- Closes the cable bay at the back of a robot's base, and carries its sockets and electronics.
- The bay's opening is 360 × 86 mm, in a flat iron face that extends at least 60 mm beyond its ends and 24 mm above and below. All positions are from the opening's centre.
- Outside: a power socket, body 36, at (−82, 0), with M4 screws on a 38 mm square; a signal socket, body 24, at (−28, 0), with M4 on a 26 mm square.
- Six 12 mm push buttons at x = −132 and −158, y = −26, 0 and 26.
- Inside: a circuit board of 130 × 76 mm on M3 standoffs, 120 × 66 mm apart about (102, 0); a battery in a holder of 22 × 76 mm with M4 screws at (12, ±33); an M5 earth screw at (−54, 32).
- It must keep out coolant, and come off with everything attached. 1,500 a year.

Everything electrical hangs on this one plate, so a fitter can draw it out and reach both sides.

It is 5 mm S235, laser-cut to 414 × 128 mm. That thickness gives the M5 earth screw six turns of thread and the M4 screws seven, so these screws need no nuts. The holes are tapped in a jig.

Eight M6 screws hold it, in two rows of four, 108 mm apart. Along a row they are evenly spaced at 130 mm, which keeps the pressure on a gasket even.

The gasket doesn't close the threads, though. All fifteen tapped holes go right through the plate, and the M6 holes in the base run through into the bay, so coolant would creep in along dry screws. All but the earth screw, and the standoffs too, are therefore set in medium-strength thread lock, which seals the thread and can still be undone; the M6 screws get fresh thread lock each time the plate goes back on. The earth screw goes in dry, as thread lock could creep under its lug and insulate it; once it is tight, a dab of coolant-proof sealant closes its hole from outside.

The socket holes are 0.5 mm larger than the bodies and the button holes 0.2 mm. Board and battery lie within the 360 × 86 mm opening, so they pass through it. Paint protects the plate; the earth screw's spot stays bare.

The model, in FreeCAD:

```python
"""Connector plate."""

import FreeCAD as App
import Part
from FreeCAD import Vector


def corners(a, b, centre=(0, 0)):
    """The corners of a rectangle, a by b."""
    return [(centre[0] + i * a / 2, centre[1] + j * b / 2) for i, j in ((1, 1), (-1, 1), (-1, -1), (1, -1))]


CLEAR = {3: 3.4, 4: 4.5, 5: 5.5, 6: 6.6, 8: 9, 10: 11, 12: 13.5, 16: 18}
PANEL_SIZE = (414, 128)
PANEL_THICK = 5
PANEL_CORNER = 8
POWER, POWER_D = (-82, 0), 36
SIGNAL, SIGNAL_D = (-28, 0), 24
BATTERY = (12, 0)
BOARD = (102, 0)
BUTTON_D = 12
BUTTON_PLACES = [(x, y) for x in (-132, -158) for y in (-26, 0, 26)]  # one for each brake
EARTH_PLATE = (-54, 32)
BOARD_HOLES = corners(120, 66)


def moved(points, by):
    return [(x + by[0], y + by[1]) for x, y in points]


def socket_screws(d, at=(0, 0)):
    return corners(d + 2, d + 2, at)


def holes(d, points):
    """Cutters for holes right through the plate."""
    return [Part.makeCylinder(d / 2, PANEL_THICK + 2, Vector(x, y, -1)) for x, y in points]


PANEL_SCREWS = [at for apart in (390, 130) for at in corners(apart, 108)]
BATTERY_SCREWS = [(0, -33), (0, 33)]

plate = Part.makeBox(PANEL_SIZE[0], PANEL_SIZE[1], PANEL_THICK, Vector(-PANEL_SIZE[0] / 2, -PANEL_SIZE[1] / 2, 0))
plate = plate.makeFillet(PANEL_CORNER, [e for e in plate.Edges if abs(e.BoundBox.ZLength - PANEL_THICK) < 0.01])

cuts = holes(POWER_D + 0.5, [POWER]) + holes(SIGNAL_D + 0.5, [SIGNAL])
cuts += holes(BUTTON_D + 0.2, BUTTON_PLACES)
cuts += holes(CLEAR[6], PANEL_SCREWS)

# These threads go right through: thread lock seals them, but the earth screw's is closed with sealant from outside
cuts += holes(4, socket_screws(POWER_D, POWER) + socket_screws(SIGNAL_D, SIGNAL) + moved(BATTERY_SCREWS, BATTERY))
cuts += holes(3, moved(BOARD_HOLES, BOARD))
cuts += holes(5, [EARTH_PLATE])

result = plate.cut(cuts)
Part.show(result)
```
